Two hook-and-loop straps, 20 mm wide and 1.5 mm thick, hold batteries on the 3 mm laminate hatch of a crop sprayer's electronics bay. They pass down and up through a row of three slots: one in the middle, 5 mm wide and 25 mm long, and one 88 mm to each side, 3.4 mm wide and 23.4 mm long. We need a part that keeps rain and spray entering these slots out of the bay, while the straps can still be threaded. The row lies 47 mm from the hatch's centre, and the hatch closes over a round opening of 222 mm. Keep within 5 mm below the hatch, as wiring lies underneath. The straps pull against the hatch itself, not this part. Yearly need: 2,400.

A shallow tray bonded under the whole row shuts off all three slots at once and lets the straps run along inside it. I mould it in ABS, which bonds well to laminate; it has no undercut, so a plain two-part mould makes it.

The room inside is 180.4 x 24.4 mm and 2 mm deep. That passes a 1.5 mm strap with 0.5 mm to spare and reaches past the outer slots' edges. The flat rim is 2.8 mm wide all round, as the glue land; the ends of the 25 mm middle slot reach 0.3 mm over it and leave 2.5 mm to glue there. With a 1.5 mm floor the tray hangs 3.5 mm below the hatch.

Outside it measures 186 x 30 mm with 5 mm corner radii. The corners matter: square ones would reach 111.8 mm from the hatch's centre and foul the 111 mm radius of the opening, while the rounded ones stop at 109.8 mm. All sides have 3° of draft. Water that gets in stays in the tray until it dries or the hatch is tipped.

The model, in FreeCAD:

```python
"""Strap trough. Bonded under the hatch round one row of slots, so that the straps pass outside the electronics bay."""

import math

import FreeCAD as App
import Part
from FreeCAD import Vector

STRAP_X = 88
STRAP_W = 20
STRAP_T = 1.5
TROUGH_R, TROUGH_DEPTH, TROUGH_RIM, TROUGH_FLOOR = 2.2, 2, 2.8, 1.5  # closes the straps' slots from below
DRAFT = 3


def rounded_rectangle(r, z):
    x, y = STRAP_X, STRAP_W / 2
    corners = [(x, y, 0), (-x, y, 90), (-x, -y, 180), (x, -y, 270)]
    arcs = [Part.makeCircle(r, Vector(cx, cy, z), Vector(0, 0, 1), a, a + 90) for cx, cy, a in corners]
    edges = []
    for arc, following in zip(arcs, arcs[1:] + arcs[:1]):
        edges += [arc, Part.makeLine(arc.Vertexes[-1].Point, following.Vertexes[0].Point)]
    return Part.Wire(edges)


def trough_form(r, depth):
    bottom_r = r - depth * math.tan(math.radians(DRAFT))
    form = Part.makeLoft([rounded_rectangle(bottom_r, -depth), rounded_rectangle(r, 0)], True, True)
    bottom_edges = [e for e in form.Edges if abs(e.CenterOfMass.z + depth) < 1e-4]
    return form.makeFillet(depth - STRAP_T, bottom_edges)


trough = trough_form(TROUGH_R + TROUGH_RIM, TROUGH_DEPTH + TROUGH_FLOOR)
trough = trough.cut(trough_form(TROUGH_R, TROUGH_DEPTH))

result = trough
Part.show(result)
```
